- Turns the rotary nut of a ball screw that lifts a robot's tool; driven by a toothed belt.
- Datum: screw axis at the nut's lower face, z up.
- Nut: body 32 mm across up to z = +9 mm and 42 mm across above that, six M3 threads on a 24 mm circle in its lower face. A 16 mm shaft runs through.
- Belt: 3 mm pitch GT profile, 9 mm wide, its middle at z = +2 mm. 44 teeth are needed here. The motor's pulley has flanges.
- At assembly, nut and pulley are lowered together into the belt's closed loop.
- Belt pull: 94 N at the peak, 50 N set in each span. Up to 4,400 rpm.
- Above: a fixed bearing ring 48 mm across, from z = +10 mm. Below: another pulley at z = −6.5 mm, as near as 17 mm to the axis.
- 3,000 a year, indoors.

Only 15.5 mm lie between the nut's wider part above and the pulley below, and the belt's middle is 2 mm above the nut's face. The pulley therefore has to reach up round the nut. I make it a cup 12 mm high, from z = −4 to +8 mm, which covers the 9 mm belt with 1.5 mm to spare at each edge.

The cup's bore of 32.02 mm centres the pulley on the nut's body. A web 4 mm thick takes the six M3 screws from below. Their heads stay within 15 mm of the axis, clear of the neighbouring pulley, which comes no nearer than 17 mm.

It has no flanges, because it must slide into the closed belt; the motor's pulley guides that. I start from 7075 bar already toothed to this profile, saw off a length and turn only the inside and the faces. About 3.5 mm of wall remain under the tooth grooves.

CAD program (build123d, mm):

```python
"""Screw nut pulley. z = 0 is its lower face, 4 mm below the brief's datum, the nut's lower face."""

import math
from collections import namedtuple
from build123d import *

UP = (0, 0, 1)
DOWN = (0, 0, -1)
PITCH = {3: 0.5, 4: 0.7, 5: 0.8, 8: 1.25}  # ISO metric coarse
CLEAR = {3: 3.4, 4: 4.5, 5: 5.5, 8: 9}  # ISO 273 medium
LEAD_IN = 0.5


def polar(radius, angle, centre=(0, 0)):
    return (centre[0] + radius * math.cos(math.radians(angle)), centre[1] + radius * math.sin(math.radians(angle)))


def bolt_circle(diameter, count, start=0, centre=(0, 0)):
    return [polar(diameter / 2, start + 360 * k / count, centre) for k in range(count)]


def level(z, points):
    return [(x, y, z) for x, y in points]


def slope(degrees):
    return math.tan(math.radians(degrees))


Holes = namedtuple("Holes", "at way d depth kind", defaults=["drill"])
Belt = namedtuple("Belt", "pitch teeth small large width z")  # z: the middle of its width, above the robot's table; not used here


def pitch_radius(belt, teeth):
    return teeth * belt.pitch / (2 * math.pi)


SCREW_D = 32
SCREW_CIRCLE = 24
LIFT_BELT = Belt(3, 98, 32, 44, 9, 256)
TOOTH_H, TOOTH_TIP_R, TOOTH_FLANK_R, TOOTH_ROOT_R = 1.14, 0.85, 1.52, 0.25  # the 3GT tooth, which every pulley has as its groove
TOOTH_LINE = 0.38


def turned(*profile):
    """A solid of revolution about z, from (radius, z) corners."""
    return Solid.revolve(Face(Wire.make_polygon([(r, 0, z) for r, z in profile])), 360, Axis.Z)


def drill_size(holes):
    return round({"tap": holes.d - PITCH.get(holes.d, 0), "ream": holes.d - 0.2}.get(holes.kind.split()[0], holes.d), 1)


def drill_depth(holes):
    """How deep the drill's full diameter goes."""
    return holes.depth + {"tap": 1.6 * PITCH.get(holes.d, 0), "ream": 1}.get(holes.kind, 0)


def seats(holes, above=0):
    """A place on each hole's axis, so far above its mouth, with z pointing out."""
    return [Plane(Vector(p) - Vector(holes.way) * above, z_dir=-Vector(holes.way)).location for p in holes.at]


def drill(*patterns):
    """Cuts the holes from the part that is being built; blind ones end in the drill's point."""
    cutters = []
    for holes in patterns:
        r, core, deep = holes.d / 2, drill_size(holes) / 2, drill_depth(holes)
        end = [(0, -deep - core * slope(20))] if holes.kind in ("tap", "ream", "blind") else [(0, -deep)]
        pilot = [(core, -holes.depth), (core, -deep)] if deep > holes.depth else []
        cutter = turned((0, 0.01), (r, 0.01), (r, -holes.depth), *pilot, *end)
        cutters += [place * cutter for place in seats(holes)]
    add(cutters, mode=Mode.SUBTRACT)


def seat_bore(centre, d, mouth, floor):
    """A bore with a lead-in at its mouth."""
    out = math.copysign(1, mouth - floor)
    r = d / 2
    return Pos(*centre) * turned((0, floor), (r, floor), (r, mouth - out * LEAD_IN), (r + LEAD_IN, mouth), (r + LEAD_IN, mouth + out * 0.01), (0, mouth + out * 0.01))


def cone(centre, d, tip, root, draft=2, edge=0):
    """A drafted boss or pocket: d across at its tip, wider toward its root; edge: the radius round its tip."""
    body = Pos(*centre) * turned((0, tip), (d / 2, tip), (d / 2 + abs(root - tip) * slope(draft), root), (0, root))
    return body.fillet(edge, body.edges().filter_by(GeomType.CIRCLE).sort_by_distance((*centre, tip))[:1]) if edge else body


def rod(d, z0, z1, centre=(0, 0)):
    return cone(centre, d, z0, z1, 0)


def rim_radius(belt, teeth):
    return pitch_radius(belt, teeth) - TOOTH_LINE


def tooth_points():
    """A 3GT tooth from root to root, as the ends and middles of its five arcs: along the belt, and depth under the rim."""
    tip = (0, TOOTH_H - TOOTH_TIP_R)
    high, low = (math.degrees(math.asin(depth / apart)) for depth, apart in ((tip[1], TOOTH_FLANK_R - TOOTH_TIP_R), (TOOTH_ROOT_R, TOOTH_FLANK_R + TOOTH_ROOT_R)))
    flank = polar(TOOTH_TIP_R - TOOTH_FLANK_R, high, tip)
    root = polar(TOOTH_FLANK_R + TOOTH_ROOT_R, low, flank)
    side = [*(polar(TOOTH_FLANK_R, a, flank) for a in (high, (high + low) / 2, low)), *(polar(TOOTH_ROOT_R, a, root) for a in (225 + low / 2, 270))]
    return [*((-u, depth) for u, depth in side[::-1]), (0, TOOTH_H), *side]


def row_of_teeth(teeth):
    """The face inside a closed row of teeth, each given by its points."""
    edges = []
    for tooth, following in zip(teeth, teeth[1:] + teeth[:1]):
        edges += [*(Edge.make_three_point_arc(*tooth[k:k + 3]) for k in range(0, len(tooth) - 1, 2)), Edge.make_line(tooth[-1], following[0])]
    return Face(Wire(edges))


def toothed(belt, teeth, phase=0):
    """A pulley's section, with a tooth at the angle phase."""
    rim = rim_radius(belt, teeth)
    return row_of_teeth([[polar(rim - depth, phase + 360 * (k + 0.5) / teeth + math.degrees(u / (rim - depth))) for u, depth in tooth_points()] for k in range(teeth)])


NutPulley = namedtuple("NutPulley", "belt height face web seat under circle")  # face: the height at which the nut bears on it; seat and under: the bore that centres the nut, and the one below it
LIFT_PULLEY = NutPulley(LIFT_BELT, 12, 4, 4, SCREW_D + 0.02, 17.5, SCREW_CIRCLE)


def pulley_holes(size):
    return Holes(level(size.face, bolt_circle(size.circle, 6)), DOWN, CLEAR[3], size.web)


def seat_floor(size):
    """A nut sits in a cup above the web, or passes through the web."""
    return size.face if size.face < size.height else size.face - size.web


size = LIFT_PULLEY

with BuildPart() as pulley:
    extrude(toothed(size.belt, size.belt.large), size.height, dir=UP)
    add([seat_bore((0, 0), size.seat, size.height, seat_floor(size)), rod(size.under, 0, seat_floor(size))], mode=Mode.SUBTRACT)
    drill(pulley_holes(size))

result = pulley.part
```
